Needed: the stem of a stirring paddle, 400 mm long over all with its blade.

- The blade is a flat square, 68 × 68 mm and 1.5 mm thick, in line with the stem at its lower end.
- A three-jaw chuck holds the upper end and takes round stems up to 10 mm. The stem must also slide up through a spindle bore of 10.5 mm, even if slightly bent.
- Torque up to 0.4 N m.
- Up to 342 mm hangs below the jaws. Users are told to stay under 900 rpm there, and to shorten the overhang for more.
- It touches the sample: water, ethanol, detergent, autoclave at 121 °C. No crevice that can't be washed.
- 3,000 a year.

Torque hardly matters: 0.4 N m twists an 8 mm bar with 16 × 400 / (π × 8³) = 4 MPa. Clearance and whirling decide. A 10 mm stem would be stiffer but leaves only 0.25 mm around it in the bore, where a slight bend jams it. At 8 mm there is 1.25 mm.

The price is speed. With the 55 g blade at full overhang, the stem whirls near 2,000 rpm in air and lower in liquid, which is why the 900 rpm limit is needed.

It is turned from stainless 316L, which resists the samples and welds without losing that resistance. The bar is 352 mm long. A slot 1.6 mm wide and 20 mm deep in its lower end takes the blade, with 0.05 mm to spare on each face. As designed, it is welded along the two sides only. That leaves the gap open at the slot's root and at the stem's lower end, where it can't be washed, so the paddle misses that need. The weld must run all round instead, across the root and the lower end too, with no break in the bead. Both ends have 0.5 mm chamfers; the upper one leads the stem into the chuck.

The part in FreeCAD (millimetres):

```python
"""Paddle shaft."""

import FreeCAD as App
import Part
from FreeCAD import Vector

SHAFT_D = 8
PADDLE_L = 400
BLADE_S = 68
BLADE_T = 1.5
SLOT_L = 20

r, length = SHAFT_D / 2, PADDLE_L - BLADE_S + SLOT_L
shaft = Part.makeCylinder(r, length)
rims = [e for e in shaft.Edges if isinstance(e.Curve, Part.Circle)]
shaft = shaft.makeChamfer(0.5, rims)

slot_w = BLADE_T + 0.1
slot = Part.makeBox(2 * SHAFT_D, slot_w, SLOT_L, Vector(-SHAFT_D, -slot_w / 2, 0))
shaft = shaft.cut(slot)

result = shaft
Part.show(result)
```
